We need a cross-member for a welded steel pedestal. It ties the two 6 mm side walls together, whose inner faces are 468 mm apart, and serves as a mounting rail inside. Two go into each pedestal at different heights, 120 a year, and one design must serve both places.

Take the middle of the member as datum, x up and y across. It must accept:
- a cable clamp, 30 mm high and 86 mm wide, with M6 screws at y = −127 and −193;
- two M6 earth screws at y = 120 and −60;
- a stowed setting tab, 74 mm high and 28 mm wide, reaching from 37 mm above to 37 mm below the datum, with M5 screws at x = 29, y = 20 and 32.

The clamp holds a few kilograms of cable. Screws go in from one side only; nobody can hold a nut behind. The pedestal is indoors and painted after welding.

The member has to brace two walls and take screws from one side, so a flat plate with tapped holes does both jobs. I make it of S355, as it is welded to the walls, and cut it by laser.

It is 468 mm long and fits between the walls. The height is 80 mm: the stowed tab takes 74 mm, which leaves 3 mm above and below it. The clamp needs only 30 mm.

The thickness is 10 mm. That gives the M6 screws 10 mm of thread, 1.7 times their diameter, and the M5 screws twice theirs, so neither nuts nor welded bosses are needed. Their tapping holes, 5 and 4.2 mm, are too narrow for a laser to cut cleanly through 10 mm, so it only marks their centres, and they are drilled. The model doesn't have this yet: it still has the holes right through, at 6 and 5 mm.

All six M6 and M5 holes are in every plate, though each place uses only some of them. One cutting file and one tapping jig then serve both heights, and the welder can't mix them up.

Paint under the earth lugs would insulate the protective earth, and mill scale makes a poor contact, so I give the lugs bare seats. Before the pedestal is painted, a circle of 32 mm round each of the holes at y = 120 and −60 is ground bright and masked on the side where the screws go in, as the lugs lie flat up to 15.2 mm from the hole's centre, and all six threads are plugged. Once the lugs are tight, the steel that still shows is touched up with paint.

The model, in CadQuery:

```python
"""Pedestal rib."""

import cadquery as cq


def both_sides(places):
    """The places, then their mirror images across the x axis."""
    return [*places, *((x, -y) for x, y in reversed(places) if y)]


BOX_PLATE = 10
SKIN = 6
TAB_HOLES = (8, 20)  # from the tab's straight edge, which is at y = 40 when the tab is stowed
TAB_SCREWS = [(0, -y) for y in TAB_HOLES]
SHELL_HALF = 240
RIB_HEIGHT = 80
TAB_PARK = (29, 40)  # between uses, each rib keeps one setting tab
FRAME_HALF = SHELL_HALF - SKIN
CLAMP_PITCH = 66
CLAMP_SCREWS = both_sides([(0, CLAMP_PITCH / 2)])
LOOM_Y = 160
BOND_SCREWS = [(0, 120), (0, -60)]  # earth lugs: a circle of 32 round each is ground bright and masked from paint, on the face at z = 0
RIB_THREADS = [*((x, y - LOOM_Y) for x, y in CLAMP_SCREWS), *BOND_SCREWS]
PARK_THREADS = [(TAB_PARK[0], TAB_PARK[1] + y) for _, y in TAB_SCREWS]


rib = (
    cq.Workplane("XY")
    .box(RIB_HEIGHT, 2 * FRAME_HALF, BOX_PLATE, centered=(True, True, False))
    .faces(">Z")
    .workplane(origin=(0, 0, BOX_PLATE))
    .pushPoints(RIB_THREADS)
    .hole(6)
    .pushPoints(PARK_THREADS)
    .hole(5)
)

result = rib
```
